- Holds the two yoke plates of a linear motor apart along their rear edge. The upper plate carries a precision rail.
- Datum: middle of the stage in x, the line of screws in y.
- The plates' seats are 24 mm apart here. Two steel blocks at the plates' ends share the support, so any mismatch in height bows the rail's bed.
- Eight M4 screws clamp through it at x ±15, ±45, ±75 and ±105.
- Four M4 host bolts, heads 7 mm across, must drop right through to the lower plate at x ±30 and ±90.
- A moving coil passes 6 mm in front of the line; the plates end 5 mm behind it, and the lower one at x ±126.
- The stage has a tight mass limit.
- Yearly need: 300.

Only height matters here, and no flux has to pass, so aluminium does: a 226 x 10 x 24 mm bar of 6061-T6, milled and anodised. Its front face stays 1 mm clear of the coil.

Holding every bar to a few microns would be slow. I allow 0.025 mm either way, gauge the finished bars into classes of 0.01 mm, and have the steel end blocks ground to match. Aluminium does grow more than steel: 24 mm x 11e-6 x 20 K is 5 microns of mismatch in a warm machine, which I accept.

The host bolts get 7.5 mm ways, which leave 1.25 mm of wall front and rear. Between the groups of screws, at x 0 and ±60, the bar carries little, so three scallops, 20 mm long and 8 mm deep, lighten it from the front. The 2 mm behind them keeps the rear of the channel closed.

CAD program (FreeCAD, mm):

```python
"""Spacer."""

import FreeCAD as App
import Part
from FreeCAD import Vector

CLEAR = {2: 2.4, 2.5: 2.9, 3: 3.4, 4: 4.5}


def row(count, pitch, middle=0):
    return [middle + (k - (count - 1) / 2) * pitch for k in range(count)]


BOLT_X = row(4, 60)
SLOT_H = 20
REBATE_H = 4
SPACER_L, SPACER_W, SPACER_H = 226, 10, SLOT_H + REBATE_H
SCALLOP_L, SCALLOP_DEPTH, SCALLOP_R = 20, 8, 7  # in the spacer's front, between its groups of screws
YOKE_SCREW_X = row(8, 30)
BOLT_WAY_D = 7.5
BETWEEN_X = [(a + b) / 2 for a, b in zip(BOLT_X, BOLT_X[1:])]


def bore(x, d, depth):
    return Part.makeCylinder(d / 2, depth, Vector(x, 0, SPACER_H - depth))


def scallop(x):
    corner = Vector(x - SCALLOP_L / 2, -SPACER_W / 2 - SCALLOP_DEPTH, 0)
    block = Part.makeBox(SCALLOP_L, 2 * SCALLOP_DEPTH, SPACER_H, corner)
    upright = [e for e in block.Edges if abs(e.CenterOfMass.z - SPACER_H / 2) < 1e-6]
    return block.makeFillet(SCALLOP_R, upright)


spacer = Part.makeBox(SPACER_L, SPACER_W, SPACER_H, Vector(-SPACER_L / 2, -SPACER_W / 2, 0))
spacer = spacer.cut([scallop(x) for x in BETWEEN_X])
spacer = spacer.cut([bore(x, CLEAR[4], SPACER_H) for x in YOKE_SCREW_X])
spacer = spacer.cut([bore(x, BOLT_WAY_D, SPACER_H) for x in BOLT_X])

result = spacer
Part.show(result)
```
